A robot's shoulder has two drives at right angles, and this part joins them: the first turns it, and it carries the second. Build one shape for left and right, 400 a year.

The axes cross at the datum; x is outward, y backward.

- First drive: output face at x -86, facing outward. Pilot 20 mm, six M4 threads on a 30 mm circle, and on the same circle a 3 mm dowel, at the back, midway between two threads. Wires come out through its middle and go on to the second drive's front.
- The trunk's shell lies between, with a round hole of 56 mm at about x -73.
- Second drive: output backward at y 42. Nose 62 mm; shoulder at y 29, with six M4 threads on a 72 mm circle. Its body is 80 mm across and reaches forward to y -30.

Either drive can peak at 52 N m. The arm also carries 3 kg at 580 mm.

From the trunk's hole the part has to reach round to the back of the second drive. So it has a round neck, a cheek and a ring, milled in one from 7075.

The neck is 50 mm across, which leaves 3 mm to the shell's hole. It is bored to 40 mm behind a 10 mm floor. The floor takes the six screws, and the wires run on through its 20 mm pilot bore and out of the open neck.

The 8 mm cheek leads back to the ring, which is 8 mm thick and 81 mm across round the nose. The ring's root is the thin place, 50 x 8 mm. The first drive's 52 N m twists it to 52,000 / (0.3 x 50 x 8²) = 54 MPa.

Above and below are alike, so the same piece turned over fits the other shoulder.

The model, in FreeCAD:

```python
"""Shoulder yoke. A hollow neck on the pitch flange, and behind it the ring that holds the roll module."""

import math
import FreeCAD as App
import Part
from FreeCAD import Vector

OUT = Vector(1, 0, 0)
BACK = Vector(0, 1, 0)
UP = Vector(0, 0, 1)
SHOULDER_X = 272
SHOULDER_FLANGE_X = 186
LEAD_IN = 0.5
CLEAR = {2: 2.4, 2.5: 2.9, 3: 3.4, 4: 4.5, 5: 5.5, 6: 6.6, 8: 9}

# The small module
NOSE_D = 62
NOSE = 13  # output face to mounting shoulder
PLATE = 8  # thickness of the link that holds it
COUNT = 6  # screws on each main bolt circle
MOUNT_CIRCLE, MOUNT_SIZE = 72, 4
OUTPUT_CIRCLE, OUTPUT_SIZE = 30, 4
PILOT_D = 20
DOWEL = 3

ARM_ROLL_FACE = 42
ARM_T = 8
ARM_RING_R = 40.5
YOKE_NECK = 50
YOKE_FLOOR = 10
YOKE_CHEEK = -63


def bolt_circle(center, u, v, d, count, first=0):
    """Evenly spaced places, from u towards v; first is a fraction of their spacing."""
    angles = [2 * math.pi * (k + first) / count for k in range(count)]
    return [center + u * (d / 2 * math.cos(a)) + v * (d / 2 * math.sin(a)) for a in angles]


def drill(places, axis, d, depth):
    return [Part.makeCylinder(d / 2, depth, p, axis) for p in places]


def bore(place, axis, d, depth):
    """A seat with a lead-in chamfer."""
    lead_in = Part.makeCone(d / 2 + LEAD_IN, d / 2, LEAD_IN, place, axis)
    seat = Part.makeCylinder(d / 2, depth - LEAD_IN, place + axis * LEAD_IN, axis)
    return lead_in.fuse(seat)


root, half, back = SHOULDER_FLANGE_X - SHOULDER_X, YOKE_NECK / 2, ARM_ROLL_FACE - NOSE + PLATE
flange = Vector(root, 0, 0)
shoulder = Vector(0, back - PLATE, 0)

neck = Part.makeCylinder(half, YOKE_CHEEK - root)
neck.Placement = App.Placement(flange, App.Rotation(BACK, UP, OUT))

# Side view (y, z); extrudes outward.
a, b, c, d = [Vector(YOKE_CHEEK, y, z) for y, z in ((0, -half), (back, -half), (back, half), (0, half))]
cheek = Part.Face(Part.Wire([
    Part.makeLine(a, b),
    Part.makeLine(b, c),
    Part.makeLine(c, d),
    Part.Arc(d, Vector(YOKE_CHEEK, -half, 0), a).toShape(),
])).extrude(OUT * ARM_T)

# Front view (x, z): the ring runs into the cheek through a hollow of radius 20 on each side.
hollow_x, hollow_z, hollow_r = -52, half + 20, 20
heading = math.atan2(hollow_z, hollow_x) + math.asin((ARM_RING_R + hollow_r) / math.hypot(hollow_x, hollow_z))
middle = heading / 2 + math.pi
upper = [
    (ARM_RING_R * math.sin(heading), -ARM_RING_R * math.cos(heading)),
    (hollow_x - hollow_r * math.sin(heading), hollow_z + hollow_r * math.cos(heading)),
    (hollow_x + hollow_r * math.cos(middle), hollow_z + hollow_r * math.sin(middle)),
    (hollow_x, half),
    (YOKE_CHEEK, half),
]
p = [Vector(x, back - PLATE, z) for x, z in upper]
q = [Vector(x, back - PLATE, -z) for x, z in upper]
ring = Part.Face(Part.Wire([
    Part.makeLine(p[0], p[1]),
    Part.Arc(p[1], p[2], p[3]).toShape(),
    Part.makeLine(p[3], p[4]),
    Part.makeLine(p[4], q[4]),
    Part.makeLine(q[4], q[3]),
    Part.Arc(q[3], q[2], q[1]).toShape(),
    Part.makeLine(q[1], q[0]),
    Part.Arc(q[0], Vector(ARM_RING_R, back - PLATE, 0), p[0]).toShape(),
])).extrude(BACK * PLATE)

part = neck.fuse(cheek).removeSplitter().fuse(ring).removeSplitter()
part = part.cut(Part.makeCylinder(20, 40, Vector(root + YOKE_FLOOR, 0, 0), OUT))

# What the link that a module turns needs: pilot recess, dowel hole and bolt circle.
part = part.cut(bore(flange, OUT, PILOT_D, YOKE_FLOOR))
holes = drill([flange + BACK * (OUTPUT_CIRCLE / 2)], OUT, DOWEL, YOKE_FLOOR)
holes += drill(bolt_circle(flange, BACK, UP, OUTPUT_CIRCLE, COUNT, 0.5), OUT, CLEAR[OUTPUT_SIZE], YOKE_FLOOR)

# What the link that holds a module needs: the nose's bore and its bolt circle.
part = part.cut(bore(shoulder, BACK, NOSE_D, PLATE))
holes += drill(bolt_circle(shoulder, UP, OUT, MOUNT_CIRCLE, COUNT, 0.5), BACK, CLEAR[MOUNT_SIZE], PLATE)

result = part.cut(holes)
Part.show(result)
```
